Two equal halves, joined for good at the middle plane, make one caster wheel of a light garden robot; with two casters that is 80,000 halves a year. The axle stands 36 mm above the ground and turns in plain bushes of 8 mm outer diameter, each 5 mm long under a flange 1 mm thick and 12 mm across, whose outer face must lie 22 mm from the middle plane. The fork's legs stand at 22.3 mm, and above the wheel the fork leaves a radius of 42 mm free. The wheel swivels on turf without cutting it, carries up to 22 N, and meets sun, wet grass and soil.

One closed wheel can't be moulded hollow in a simple tool, and a solid one would be heavy and slow to cool. Two identical shells solve both, and one mould makes them all. ASA stands the sun and can be welded ultrasonically at rim and hub. Flat faces, though, would touch over 2.6 mm at the rim and 2.7 mm at the hub, which spreads the heat too thinly for an even weld. So rim and hub each have a ridge that melts first, 0.4 mm high and 0.8 mm wide at its foot, along the middle of the face. It runs only round the half circle on the peg's side, so that it meets the flat half of the other shell.

The radius of 36 mm follows from the axle's height. I make the wheel 36 mm wide, so each half is 18 mm, with a 2.6 mm wall. A 14 mm radius at the shoulder lets the wheel turn on the spot without an edge digging in.

The hub runs out to 21 mm, where the bush's flange rests. The bush's seat is 7.94 mm across without draft, so it grips the 8 mm bush along its length. A peg and a socket, each 19 mm from the axis, line the halves up when one is turned over onto the other.

The model, in OpenSCAD:

```openscad
// Caster wheel half.

$fn = 120;

CASTER_D = 72;
CASTER_W = 36;
CASTER_HUB = 21;  // half length
WHEEL_BUSH = [6, 8, 5, 12];  // bore, outside, length under the flange, flange
SIDES = [-1, 1];

r = CASTER_D / 2;
half = CASTER_W / 2;
w = 2.6;
seat = WHEEL_BUSH[1] / 2 - 0.03;  // the bush's seat grips, so it has no draft
floor_z = CASTER_HUB - WHEEL_BUSH[2] - 0.2;
eps = 0.5;

// Arc of the given radius in the corner p, on the way from a to b.
function fillet(a, p, b, radius, steps = 20) =
    let (
        u = (a - p) / norm(a - p),
        v = (b - p) / norm(b - p),
        h = acos(u * v) / 2,
        centre = p + (u + v) / norm(u + v) * radius / sin(h),
        from = p + u * radius / tan(h) - centre,
        start = atan2(from[1], from[0]),
        sweep = sign(u[1] * v[0] - u[0] * v[1]) * (180 - 2 * h)
    )
    [for (i = [0:steps])
        centre + radius * [cos(start + sweep * i / steps), sin(start + sweep * i / steps)]];

// A round boss or core pin: d across at its tip, wider by the draft toward its root.
module post(x, y, tip, root, d, draft = 0.6) {
    length = abs(root - tip);
    wide = d / 2 + length * tan(draft);
    translate([x, y, min(tip, root)])
        cylinder(h = length, r1 = tip < root ? d / 2 : wide, r2 = tip < root ? wide : d / 2);
}

module section() {
    inner = [r - w - 0.6, half - w];
    outer = [r - 0.7, half];
    polygon(concat(
        [[seat - 0.5, 0], [seat + 2.2, 0], [seat + 2.6, half - w]],
        fillet([seat + 2.6, half - w], inner, [r - w, 0], 14 - w),
        [[r - w, 0], [r, 0]],
        fillet([r, 0], outer, [seat + 2.8, half], 14),
        [[seat + 2.8, half], [seat + 2.7, CASTER_HUB],
         [seat + 0.3, CASTER_HUB], [seat, CASTER_HUB - 0.5],
         [seat, floor_z], [seat - 0.35, floor_z]]
    ));
}

difference() {
    union() {
        rotate_extrude() section();

        // a peg and a socket set the halves to each other
        for (s = SIDES)
            post(0, s * 19, 0, half - 1, 6.6);
        post(0, 19, -3, eps, 2.9, 0);

        // ridges that melt in the weld, on hub and rim: 0.4 high, 0.8 wide at the face, rooted 0.2 inside it
        // on the peg's side only: they meet the flat half of the other shell
        for (middle = [seat + 0.85, r - w / 2])
            rotate_extrude(angle = 180)
                polygon([[middle - 0.6, 0.2], [middle, -0.4], [middle + 0.6, 0.2]]);
    }
    post(0, -19, half - w, -1, 2.75);
    post(0, 19, half + 1, 2, 3, -0.6);
}
```
